On the roof of a driverless truck a steel tube post, 70 mm outside and 4 mm wall, ends square at the top. Design what joins the navigation scanner to it. Datum is the post's axis.

The scanner weighs 0.8 kg and its body is 116 mm square. It stands on four round feet of 15 mm, at 44 mm each way from the axis, each with an M6 thread 14 mm deep from below. Screws are M6 × 16. A 7 mm cable comes up inside the post and enters the scanner's underside through a bought rubber grommet that snaps into a 30 mm hole.

A whip antenna stands 183 mm to the right; stay 10 mm clear of it. The flat bar that carries it is welded round the post, with its top 52 mm below the post's end, and reaches out under the scanner's screws. The scanner must not shift once it is set up. Indoors; 120 a year.

A flat plate does it, laser cut from S235 and welded on the end of the post, so there is no joint that can work loose below the scanner.

It is 136 mm square, which leaves a 10 mm rim round the scanner's body, with corners of R 20. The four 6.6 mm holes sit 62 mm from the axis and the post's wall ends at 35, so a screw head of 10 mm has 22 mm to the tube and a key gets at it from below: under the 6 mm high head 46 mm are left to the antenna's bar, and the short arm of a 5 mm key needs about 30.

At 6 mm thick, an M6 × 16 screw still goes 10 mm into the 14 mm thread. The weight of 0.8 kg is nothing for that plate. The 30 mm hole in the middle lies well inside the tube's 62 mm bore, so the grommet snaps in without touching the wall.

The part in CadQuery (millimetres):

```python
"""Scanner plate."""

import cadquery as cq

CLEAR = {3: 3.4, 4: 4.5, 5: 5.5, 6: 6.6, 8: 9, 10: 11, 12: 13.5, 16: 17.5, 20: 22}
HEAD_HOLE = 30
NAV_SCREWS = [(x, y) for x in (44, -44) for y in (44, -44)]


result = (
    cq.Workplane("XY")
    .rect(136, 136)
    .extrude(6)
    .edges("|Z")
    .fillet(20)
    .cut(cq.Workplane("XY").pushPoints(NAV_SCREWS).circle(CLEAR[6] / 2).extrude(6))
    .cut(cq.Workplane("XY").circle(HEAD_HOLE / 2).extrude(6))
)
```
